This plate closes the front of an outdoor robot's low chassis box. Positions are in mm from the centre line and the ground.

- Two 10 mm side plates end against its back at ±172, with M5 threads at heights 145 and 190.
- Behind it, a cross bar has M5 threads at ±98, height 185, and two corner blocks at ±152, height 151. These four heads must lie flush.
- A 366 wide deck rests on its top edge at 198. The floor's foam seals against its lower edge at 134.
- A removable 2 mm cover, 160 wide and from 141 to 191 high, lies flush in its front. Screws in 9 mm round ears: M4 at ±80 and ±27, height 141; M3 at ±80, height 191.
- The cover's buzzer, 64 x 24, reaches inside, centred at height 162.
- The box can twist with 80 N m.
- Mud and spray; two a year. The plate's joints with side plates and deck, and the cover in its seat, are bedded in sealant.

The cover has to lie flush and be screwed into this plate, so the plate needs depth. I take 6 mm 6061, laser-cut to 366 x 64 mm and finished on the mill. A 2 mm recess takes the cover with 0.5 mm of play all round, and leaves 4 mm of metal: nearly six turns of M4.

The opening behind the cover is 140 x 28 mm, which clears the buzzer by 2 mm above and below. The four screws into bar and blocks are countersunk. The side plates get plain 5.5 mm holes.

Twist is no problem: 80 N m over 344 mm between the side plates is 233 N at each end, shared by two M5 screws. The thinnest places are below the lower ears and above the upper ones, where 2 mm remains between recess and edge. Black powder coat keeps the weather off the metal; the sealant under the cover and in the joints keeps it out of the box.

The part in build123d (millimetres):

```python
"""Base front."""

import math
from build123d import *

HULL_HALF = 183
FLOOR_Z = 114
BEVEL = 20
DECK_Z = 198
END_T = 6
SIDE_X = 172
END_SCREW_Z = (145, 190)
MEMBER_SCREW = (98, 185)
BLOCK_SCREW = (152, 151)
HATCH_HALF = 80
HATCH_Z = (141, 191)
HATCH_EAR = 4.5
HATCH_MID_SCREW = (27, 169)
HATCH_OPENING = (140, 28)
HATCH_OPENING_Z = 162
SHEET = 2
TAP = {3: (2.5, 0.5), 4: (3.3, 0.7), 5: (4.2, 0.8), 6: (5, 1), 8: (6.8, 1.25)}
CLEAR = {3: 3.4, 4: 4.5, 5: 5.5, 6: 6.6, 8: 9}
COUNTERSINK = 11.2
STANDING = (Align.CENTER, Align.CENTER, Align.MIN)
HANGING = (Align.CENTER, Align.CENTER, Align.MAX)
FLIP = Rot(180, 0, 0)


def tan(degrees):
    return math.tan(math.radians(degrees))


def on(place, points, z=0):
    return [place * Pos(x, y, z) for x, y in points]


def at(points, z=0):
    return on(Pos(), points, z)


def under(places, depth):
    """The places that face the other way, depth further in."""
    return [place * Pos(0, 0, -depth) * FLIP for place in places]


def grid(xs, ys):
    return [(x, y) for x in xs for y in ys]


def both(size):
    return (-size, size)


HATCH_LOW_SCREWS = grid((*both(HATCH_HALF), *both(HATCH_MID_SCREW[0])), HATCH_Z[:1])
HATCH_TOP_SCREWS = grid(both(HATCH_HALF), HATCH_Z[1:])
END_SCREWS = grid(both(SIDE_X), END_SCREW_Z)
MEMBER_SCREWS = grid(both(MEMBER_SCREW[0]), MEMBER_SCREW[1:])
BLOCK_SCREWS = grid(both(BLOCK_SCREW[0]), BLOCK_SCREW[1:])


def rectangle(x0, x1, y0, y1):
    return [(x0, y0), (x1, y0), (x1, y1), (x0, y1)]


def holes(places, d, depth):
    with Locations(*places):
        Cylinder(d / 2, depth, align=HANGING, mode=Mode.SUBTRACT)


def windows(place, boxes, radius, depth):
    """Round-cornered openings (x0, x1, y0, y1), cut from place along its z."""
    for x0, x1, y0, y1 in boxes:
        with BuildSketch(place * Pos((x0 + x1) / 2, (y0 + y1) / 2)) as opening:
            RectangleRounded(x1 - x0, y1 - y0, radius)
        extrude(opening.sketch, depth, mode=Mode.SUBTRACT)


def drill_depth(size, depth):
    return depth + 3 * TAP[size][1]


def tapped(table):
    """Tapped holes from rows of (places, size, depth of thread, blind)."""
    for places, size, depth, blind in table:
        holes(places, size, depth)
        if blind:
            core, deep = TAP[size][0] / 2, drill_depth(size, depth)
            holes(places, 2 * core, deep)
            with Locations(*under(places, deep)):
                Cone(core, 0, core / tan(59), align=STANDING, mode=Mode.SUBTRACT)


def countersunk(places, depth):
    holes(places, CLEAR[5], depth)
    with Locations(*places):
        Cone(0, COUNTERSINK / 2, COUNTERSINK / 2, align=HANGING, mode=Mode.SUBTRACT)


def plate(x0, x1, y0, y1, t, radius=3):
    with BuildSketch(Pos((x0 + x1) / 2, (y0 + y1) / 2)) as sketch:
        RectangleRounded(x1 - x0, y1 - y0, radius)
    extrude(sketch.sketch, t)


def hatch_outline(play=0.0):
    with BuildSketch() as sketch:
        Polygon(*rectangle(-HATCH_HALF - play, HATCH_HALF + play, HATCH_Z[0] - play, HATCH_Z[1] + play), align=None)
        with Locations(*HATCH_LOW_SCREWS, *HATCH_TOP_SCREWS):
            Circle(HATCH_EAR + play)
    return sketch.sketch


HATCH_PLAY = 0.5
BASE_FRONT_TAPS = [(at(HATCH_LOW_SCREWS, END_T - SHEET), 4, END_T - SHEET, False),
                   (at(HATCH_TOP_SCREWS, END_T - SHEET), 3, END_T - SHEET, False)]

with BuildPart() as part:
    plate(-HULL_HALF, HULL_HALF, FLOOR_Z + BEVEL, DECK_Z, END_T, 1)
    extrude(Pos(0, 0, END_T) * hatch_outline(HATCH_PLAY), -SHEET, mode=Mode.SUBTRACT)
    windows(Pos(0, HATCH_OPENING_Z), [(*both(HATCH_OPENING[0] / 2), *both(HATCH_OPENING[1] / 2))], 4, END_T)
    holes(at(END_SCREWS, END_T), CLEAR[5], END_T)
    countersunk(at(MEMBER_SCREWS + BLOCK_SCREWS, END_T), END_T)
    tapped(BASE_FRONT_TAPS)

result = part.part
```
